- A grip for a small hatch, 61 mm wide and 65 mm high, over a service socket on the front of a robot.
- It is welded upright on the hatch, which is 1.9 mm steel sheet, 54 mm from the hinge axis.
- A small magnet keeps the hatch shut. Gloved fingers open it; allow for 50 N sideways by accident.
- It may stand out 15 mm at most, as it is the foremost point of the machine.
- Weather, hosing, and paint that fingers would wear off.
- One a robot, 100 a year.

Fingers would soon rub paint off a grip, so this one is stainless 304, which stays clean bare and still welds to the steel hatch.

A fin is enough: 21 mm tall, 9 mm out from the hatch and 3 mm thick, laser-cut with no bending. Two gloved fingertips can pinch it, and it keeps 6 mm inside the allowed 15 mm. An accidental 50 N at the tip bends the root with 50 × 9 × 6 / (21 × 3.04²) = 14 MPa, which is nothing.

The two outer corners are rounded to 6 mm, so it does not catch sleeves or hoses. The edge against the hatch stays straight over its full 21 mm for the weld.

CAD program (CadQuery, mm):

```python
"""Hatch pull. X points up the hatch and Y out from it; the origin is the middle of the welded edge."""

import cadquery as cq

BRACKET = 3.04
PULL_H = 21

result = (
    cq.Workplane("XY")
    .box(PULL_H, 9, BRACKET, centered=(True, False, True))
    .edges("|Z and >Y")
    .fillet(6)
)
```
